Under a pallet conveyor, the side plates of each chain track dip down round the drive sprocket and leave the track open below. Fingers must be kept out, yet a technician must be able to look at the chain from underneath.

Datum: the drive shaft's axis, x along the chain, z up, in mm.
- The plates' lower edge is level at z = -50 from x = -100 to 100. It rises straight to x = ±160 at z = 57 and runs on level. Its corners are rounded by 10 below and 20 above.
- From the bearing pad's free side to the outer plate's outside measures 73.
- The pad's underside, also at z = -50, has M5 threads at x = ±60, 10 from its free side.
- For the shaft, the pad and the inner plate have a slot 36 wide, open downward. On the pad's free side the bearing's housing covers it down to z = -40 in the middle and z = -36 at the slot's edges.
- From x = ±190 outward a welded guard closes the track; its lower edge is at z = 57.5.
- The chain sweeps down to z = -46.
- No load but a hand's push.
- 300 guards a year.

Four bends in one 2 mm S235 strip follow the plates' lower edge, so the guard closes the opening from below without side walls of its own; the plates are the side walls, except at the shaft's slot, where a fifth bend raises a lip. It is 73 mm wide, 77 mm at the lip, and covers everything from the bearing pad to the outer plate.

Its floor lies against the pad, which leaves 4 mm to the chain. Elsewhere it keeps about 1 mm from the plates, so welding errors do not stop it going on. For the same reason the bends repeat the plates' corner radii of 10 and 20 mm. At both ends it runs on level to x = ±200, 40 mm past the corner, to close the joint there.

Two M5 screws from below hold it, through 5.5 mm holes. Both sit near one long edge, because only the pad offers threads; for a hand's push that is enough. Laser cutting, bending and powder coating finish it.

A plain strip does not keep fingers out at the shaft's slot: under the bearing's housing it leaves a gap 36 mm wide and 10 to 14 mm high, and the chain runs only 28 mm behind it. So the floor has a lip at the pad's free side, 50 mm wide, centred on the slot, standing 2 mm clear of the pad and bent up to 8 mm above the floor; that leaves 2 to 6 mm under the housing. The chain lies 30 mm behind the lip, where ISO 13857 asks for 20 mm behind a slot of up to 8 mm.

The model, in FreeCAD:

```python
"""Chain guard. Its origin lies on the ground under the middle of the bearing pad, 543 below the drive shaft's axis."""

import math
import FreeCAD as App
import Part
from FreeCAD import Vector

CLEAR = {3: 3.4, 4: 4.5, 5: 5.5, 6: 6.6, 8: 9, 10: 11, 12: 13.5}  # clearance holes, ISO 273 medium
TUBE = 60
DECK_Z = 540
CHAIN_Y = 473
IDLER_X = 658
IDLER_Z = 681.5
CHEEK_GAP = 45
CHEEK_T = 4
PITCH, TEETH, LINKS = 15.875, 15, 194  # ISO 606 chain 10B-2
GUARD_T = 2
GUARD_SCREW_X = 60
GUARD_LIP = (50, 8, 2)  # width, height above the floor, and gap to the pad, which is also the bend's inside radius
BEARING_PAD = (160, 100, 20)
FRAME_Z = DECK_Z + TUBE
SPROCKET_R = PITCH / 2 / math.sin(math.pi / TEETH)
SNUB_X, SNUB_Z = 2 * SPROCKET_R, IDLER_Z - 2 * SPROCKET_R
SHAFT_Z = SNUB_Z - ((LINKS - 2 * TEETH) * PITCH - 4 * IDLER_X + 2 * SNUB_X) / 2
CHEEK_LOW = SHAFT_Z - BEARING_PAD[1] / 2
CHEEK_IN, CHEEK_OUT = CHAIN_Y - CHEEK_GAP / 2 - CHEEK_T, CHAIN_Y + CHEEK_GAP / 2 + CHEEK_T


def mirrored(half):
    """An outline from its right half."""
    return [*half, *((-x, y) for x, y in half[::-1])]


def rounded_line(points, radii):
    edges, here = [], points[0]
    for a, b, c, r in zip(points, points[1:], points[2:], radii):
        u, v = (a - b).normalize(), (c - b).normalize()
        half = u.getAngle(v) / 2
        p, q = b + u * (r / math.tan(half)), b + v * (r / math.tan(half))
        edges.append(Part.LineSegment(here, p).toShape())
        edges.append(Part.Arc(p, b + (u + v).normalize() * (r / math.sin(half) - r), q).toShape())
        here = q
    return [*edges, Part.LineSegment(here, points[-1]).toShape()]


def beside(points, d):
    """A polyline moved d to its left."""
    left = [Vector(a.y - b.y, b.x - a.x, 0).normalize() for a, b in zip(points, points[1:])]
    return [p + (m + n) * (d / (1 + m.dot(n))) for p, m, n in zip(points, left[:1] + left, left + left[-1:])]


def folded(points, t, *radii):
    """The section of a bent strip that lies left of the points, with these inside radii."""
    line = [Vector(x, y, 0) for x, y in points]
    other = beside(line, t)
    lefts = [(b - a).cross(c - b).z > 0 for a, b, c in zip(line, line[1:], line[2:])]
    near = rounded_line(line, [r + t * k for r, k in zip(radii, lefts)])
    far = rounded_line(other, [r + t * (not k) for r, k in zip(radii, lefts)])
    return Part.Face(Part.Wire([*near, Part.LineSegment(line[-1], other[-1]).toShape(),
                                *far[::-1], Part.LineSegment(other[0], line[0]).toShape()]))


BELLY = [(100, CHEEK_LOW), (160, FRAME_Z)]  # round the drive sprocket

(low_x, low), (high_x, high) = BELLY
half = [(high_x + 40, high - 1), (high_x + 1, high - 1), (low_x + 1, low)]
section = folded(mirrored(half), GUARD_T, 18, 10, 10, 18)
section.Placement = App.Placement(Vector(0, -BEARING_PAD[2] / 2, 0), App.Rotation(Vector(1, 0, 0), 90))
guard = section.extrude(Vector(0, CHEEK_OUT - CHEEK_IN + BEARING_PAD[2], 0))

wide, lip_high, gap = GUARD_LIP
lip_y = -BEARING_PAD[2] / 2 - gap
# the lip keeps fingers out of the shaft's slot
section = folded([(0, low), (lip_y, low), (lip_y, low + lip_high)], GUARD_T, gap)
section.Placement = App.Placement(Vector(-wide / 2, 0, 0), App.Rotation(Vector(1, 1, 1), 120))
guard = guard.fuse(section.extrude(Vector(wide, 0, 0))).removeSplitter()

for x in (-GUARD_SCREW_X, GUARD_SCREW_X):
    guard = guard.cut(Part.makeCylinder(CLEAR[5] / 2, GUARD_T, Vector(x, 0, low - GUARD_T)))

result = guard
Part.show(result)
```
